Datum: forearm roll axis; x from the elbow pivot, which lies 95 mm lower; sizes in mm.

- Encloses a robot's elbow and its cable loop; 100 a year, IP30.
- Casting: top 54.5 high, sides ±56.5. At the front, as far as x 87, the sides are ±57.7 from x 70 and the top 57.8 from x 72. The upper edges are bevelled at 45°, by 8 and at the front by 8.9.
- M3 threads on each side at (x, z) = (75, 40), (75, −50), (−10, −33). On top at (x, y) = (−27, ±18), and on a post 58.5 high at (80, 23).
- The arm's prongs stand at ±62 on both sides. Round the pivot, bosses up to 112 across reach further in.
- Cable loop: radius 58 outside, about x −92, z −6.
- The forearm turns from x 93 forward.

The cover wraps top, sides and tail in one piece, 245 mm long and only 121 wide. Sheet would thin badly over that depth, so I mould it in ABS with a 2.5 mm wall and paint it.

The core draws out to the front, and top and sides taper by 0.55° for it. At the front the sides are 60.4 mm out, 1.6 clear of the prongs. Their inside lies within 0.2 mm of the casting's front strips, and the top within 0.8, which closes the open end against probes.

The tail has a radius of 65 mm outside and 62.5 inside, so the cable loop has 4 mm to spare behind and below. On top it runs under a notch's floor, with only 1.6 to spare. Openings of 116 mm clear the pivot's bosses.

Two notches on top take their screw heads below the surface. Under them and at the rear side screws the wall reaches inward to bear on the casting. Behind a short notch the top would be 5.4 mm thick as far as the tail, over twice the wall, since the core can't reach in above the notch's floor; the ABS would sink there and show through the paint. So both notches run back at the same level to x −109, where they come out of the tail's curve, and their floors are 2.3 to 3.2 mm thick. Slides form openings and notches; the nine screw holes are drilled. The edges along the top, tail and underside have a blended 10 mm bevel; the notches take up to 3 mm off its top.

The part in CadQuery (millimetres):

```python
"""Elbow cover."""

import math
import cadquery as cq

ELBOW_RISE = 95
CLEAR = {3: 3.4, 4: 4.5, 5: 5.5, 6: 6.6, 10: 11}
COVER_WALL = 2.5
ELBOW_FRONT, ELBOW_W, ELBOW_H, ELBOW_BEVEL = 88, 60.4, 61.1, 10
TAIL_X, TAIL_R = -92, 65
FRAME_W = 56.5
FRAME_TOP = 54.5
FRAME_REAR = -35
NOTCH_X, NOTCH_Y, NOTCH_FRONT, NOTCH_Z = -27, 18, -18.5, 57
COVER_TAPER, COVER_KEEL, BLEND = 0.55, 8, 6  # slope of the cover's top and sides, and of its underside; radius on both edges of a cover's bevel
TAIL_Z = ELBOW_H - TAIL_R - (ELBOW_FRONT - TAIL_X) * math.tan(math.radians(COVER_TAPER))


def polar(r, degrees, about=(0, 0)):
    return about[0] + r * math.cos(math.radians(degrees)), about[1] + r * math.sin(math.radians(degrees))


SUPPORT_BOSS_R = 56
SIDE_SCREWS, TOP_SCREWS = [(75, 40), (75, -50)], [(NOTCH_X, -NOTCH_Y), (NOTCH_X, NOTCH_Y), (80, 23)]
LUG_SCREW = [(-10, -33)]


def lean(x):
    """How far the elbow cover's walls have come in at x."""
    return (ELBOW_FRONT - x) * math.tan(math.radians(COVER_TAPER))


def soft_bevel(body, bevel, wall):
    """Bevels the rim of the side faces, all but its straight end, and blends both edges of the bevel."""
    lengthwise = lambda edge: edge.BoundingBox().xlen > 2 * bevel
    body = body.faces("<Y or >Y").edges().filter(lengthwise).chamfer(bevel - 0.6 * wall)
    return (
        body.faces()
        .filter(lambda face: 0.5 < abs(face.normalAt().y) < 0.9)
        .edges()
        .filter(lengthwise)
        .fillet(BLEND - wall)
    )


def tongue(centre, r, angles, end):
    """A round nose whose two tangents, from those angles, run on to a straight end at x = end."""
    starts = [polar(r, a, centre) for a in angles]
    ends = [(end, z - (end - x) / math.tan(math.radians(a))) for (x, z), a in zip(starts, angles)]
    return (
        cq.Workplane("XZ")
        .moveTo(*starts[0])
        .threePointArc(polar(r, sum(angles) / 2, centre), starts[1])
        .lineTo(*ends[1])
        .lineTo(*ends[0])
        .close()
    )


def elbow_cover_body(wall=0):
    """With wall, its inside, which is open to the front."""
    front, rear = ELBOW_FRONT + wall, TAIL_X - 2 * TAIL_R
    outline = tongue((TAIL_X, TAIL_Z), TAIL_R - wall, (90 + COVER_TAPER, 270 - COVER_KEEL), front)
    plan = (
        cq.Workplane("XY", origin=(0, 0, -100))
        .polyline([(x, way * (ELBOW_W - wall - lean(x))) for x, way in ((rear, -1), (front, -1), (front, 1), (rear, 1))])
        .close()
        .extrude(200)
    )
    body = outline.extrude(70, both=True).intersect(plan)
    return soft_bevel(body, ELBOW_BEVEL, wall)


LUG_CUTOUT = 2 * SUPPORT_BOSS_R + 4


def elbow_cover_notch():
    """It runs out through the tail's curve, so that no thick top is left above the rails."""
    rear, inner, outer = TAIL_X - TAIL_R, NOTCH_Y - 6, 80
    outline = cq.Sketch().rect(NOTCH_FRONT - rear, outer - inner).vertices().fillet(5)
    return (
        cq.Workplane("XY", origin=((rear + NOTCH_FRONT) / 2, (inner + outer) / 2, NOTCH_Z))
        .placeSketch(outline)
        .extrude(35, taper=-4)
    )


def elbow_cover_room():
    """Rails under the notches and the rear side screws reach the casting, and run out to the rear."""
    end, rear, (x, z) = NOTCH_FRONT + COVER_WALL, TAIL_X - TAIL_R, LUG_SCREW[0]

    sections = []
    for u in (end, rear):
        y = NOTCH_Y - 6 - COVER_WALL - lean(u) + lean(end)
        low = FRAME_TOP - lean(u) + lean(FRAME_REAR) + 0.02
        sections.append(cq.Wire.makePolygon([(u, y, low), (u, 70, low), (u, 70, 70), (u, y, 70)], close=True))
    top_rail = cq.Workplane(obj=cq.Solid.makeLoft(sections, True))

    ends = [(u, FRAME_W - lean(u) + lean(FRAME_REAR) + 0.02) for u in (x + 4, rear)]
    side_rail = (
        cq.Workplane("XY", origin=(0, 0, z - 3))
        .polyline(ends + [(rear, 70), (x + 4, 70)])
        .close()
        .extrude(6)
    )

    room = elbow_cover_body(COVER_WALL)
    for rail in (top_rail, side_rail):
        room = room.cut(rail).cut(rail.mirror("XZ"))
    return room


notch = elbow_cover_notch()
lug_cutout = cq.Workplane("XZ", origin=(0, 0, -ELBOW_RISE)).circle(LUG_CUTOUT / 2).extrude(70, both=True)
underside = cq.Workplane("XY", origin=(0, -70, -100)).box(ELBOW_FRONT + 1, 140, 100 - ELBOW_H, centered=False)
side_holes = cq.Workplane("XZ").pushPoints(SIDE_SCREWS + LUG_SCREW).circle(CLEAR[3] / 2).extrude(70, both=True)
top_holes = (
    cq.Workplane("XY", origin=(0, 0, FRAME_TOP))
    .pushPoints(TOP_SCREWS)
    .circle(CLEAR[3] / 2)
    .extrude(ELBOW_H - FRAME_TOP)
)

result = (
    elbow_cover_body()
    .cut(elbow_cover_room())
    .cut(notch)
    .cut(notch.mirror("XZ"))
    .cut(lug_cutout)
    .cut(underside)
    .cut(side_holes)
    .cut(top_holes)
)
```
